Two cam grooves cross on the drum of a pond skimmer and leave a closed field between them on each side. Design the piece that fills one field; 100 are needed a year.

The drum's core is an ABS tube 310 across, inside a sleeve of 334 bore. Heights are from the tube's lower end, and θ = 0 is the middle of the field. Shoes 24.6 wide and 96 long, between radius 155.6 and 165.5, have their centres on height = 130 + 110 cos θ above you and 130 − 110 cos θ below you.

In the upper half of the lift the drum hangs on the shoes by your lower edge. With a clogged basket each shoe then pushes up with up to 190 N and sideways with up to 260 N. At each tip the two grooves cross, and the shoe passes on to the next field. The piece is always wet.

Both edges carry shoes, so both are milled, on an ABS plate that is first formed hot to the drum's curve. ABS bonds to the tube with solvent cement over the whole back, some 55,000 mm², so the shoe forces hardly stress the joint.

The plate runs from radius 155.1 to 165.1. Each edge keeps 13 mm from the shoe's path, measured square to it, which makes the groove 26 wide and leaves 1.4 of play. In the middle the island is 194 high, from 33 to 227.

Toward the crossings the edges would meet in a feather edge at nearly 82°. I cut the plate off at 81.4°, where it is still about 1.5 high. Two 6.2 mm dowel holes at height 130, 35° to each side, hold its place while the cement is run in.

The part in build123d (millimetres):

```python
"""Cam island."""

import math
from functools import cache
from build123d import *

CEMENT = 0.1
DRUM_R, DRUM_Z, DRUM_H = 165, 449, 292
CAM_Z = 579
STROKE = 220
GROOVE_W = 26
GROOVE_DEPTH = 10
ISLAND_ANGLE = 81.4
DOWEL_D, DOWEL_L, DOWEL_APART, DOWEL_ANGLE = 6, 13, 105, 35  # flush, two in each plate; the plates are pinned dry, and thin cement is then run in behind them
DRUM_TUBE_R = DRUM_R - GROOVE_DEPTH
CAM_BACK_R = DRUM_TUBE_R + CEMENT
CAM_R, CAM_FACE_R = CAM_BACK_R + GROOVE_DEPTH / 2, CAM_BACK_R + GROOVE_DEPTH


def polar(r, angle, z=0.0):
    return Vector(r * math.cos(math.radians(angle)), r * math.sin(math.radians(angle)), z)


def facing(point, way):
    """A place at the point, with its z along the way."""
    return Location(Plane(origin=point, z_dir=way))


def radial(r, angle, z, sign=1):
    """A place on a cylinder, with its z pointing out of it, or into it."""
    return facing(polar(r, angle, z), polar(sign, angle))


def chamfered(points):
    """An outline whose corners with a third number are cut back by that much."""
    out = []
    for before, (r, z, *size), after in zip([points[-1], *points], points, [*points[1:], points[0]]):
        for other in (before, after) if size else ():
            length = math.dist((r, z), other[:2])
            out.append((r + (other[0] - r) * size[0] / length, z + (other[1] - z) * size[0] / length))
        out += [] if size else [(r, z)]
    return out


def profile(points):
    """The half section of a round piece, from (radius, height) corners."""
    with BuildSketch(Plane.XZ) as sketch:
        with BuildLine():
            Polyline(*chamfered(points), close=True)
        make_face()
    return sketch.sketch


def ring_profile(inner, outer, z0, z1, edge=0):
    corner = (edge,) if edge else ()
    return profile([(inner, z0, *corner), (outer, z0, *corner), (outer, z1, *corner), (inner, z1, *corner)])


def groove_flanks(turn):
    """Heights on the drum of one groove's two flanks. The lift is harmonic; the steepest pressure angle is 34.5 degrees."""
    angle = math.radians(turn)
    middle, half = CAM_Z - DRUM_Z + STROKE / 2 * math.cos(angle), GROOVE_W / 2 * math.hypot(1, STROKE / 2 * math.sin(angle) / CAM_R)
    return middle - half, middle + half


@cache
def cam_plates():
    """What two closed grooves, half a turn apart, leave of the drum's skin, from the bottom up."""
    inner, outer = DRUM_TUBE_R - 2, DRUM_R + 2
    sections = [Wire.make_polygon([polar(inner, turn, low), polar(outer, turn, low), polar(outer, turn, high), polar(inner, turn, high)])
                for turn in range(0, 361, 10) for low, high in [groove_flanks(turn)]]
    halves = [Solid.make_loft(sections[:19]), Solid.make_loft(sections[18:])]
    with BuildPart() as skin:
        revolve(ring_profile(CAM_BACK_R, CAM_FACE_R, 0, DRUM_H).rotate(Axis.Z, 90))
        for turn in (0, 180):
            add([half.rotate(Axis.Z, turn) for half in halves], mode=Mode.SUBTRACT)
    return skin.solids().sort_by(Axis.Z)


CROWN_MIDDLE = 270
LOWER_DOWELS, ISLAND_DOWELS, UPPER_DOWELS = ([radial(CAM_FACE_R, middle + turn + side * DOWEL_ANGLE, CAM_Z - DRUM_Z + up) for turn in (0, 180) for side in (1, -1)]
                                             for middle, up in ((CROWN_MIDDLE, -DOWEL_APART), (0, 0), (CROWN_MIDDLE, DOWEL_APART)))
DOWEL_HOLE_D = DOWEL_D + 2 * CEMENT


def cam_plate(skin, middle, reach, dowels):
    """So many degrees of the drum's skin to each side of the middle, with two dowel holes."""
    with BuildPart() as cam:
        add(skin)
        for side in (1, -1):
            split(bisect_by=Plane(origin=(0, 0, 0), z_dir=polar(1, middle + side * (reach - 90))))
        with Locations(*dowels[:2]):
            Cylinder(DOWEL_HOLE_D / 2, 3 * DOWEL_L, mode=Mode.SUBTRACT)
    return cam.part


with BuildPart() as cam:
    add(cam_plate(cam_plates().sort_by(Axis.X)[-1], 0, ISLAND_ANGLE, ISLAND_DOWELS))

result = cam.part
```
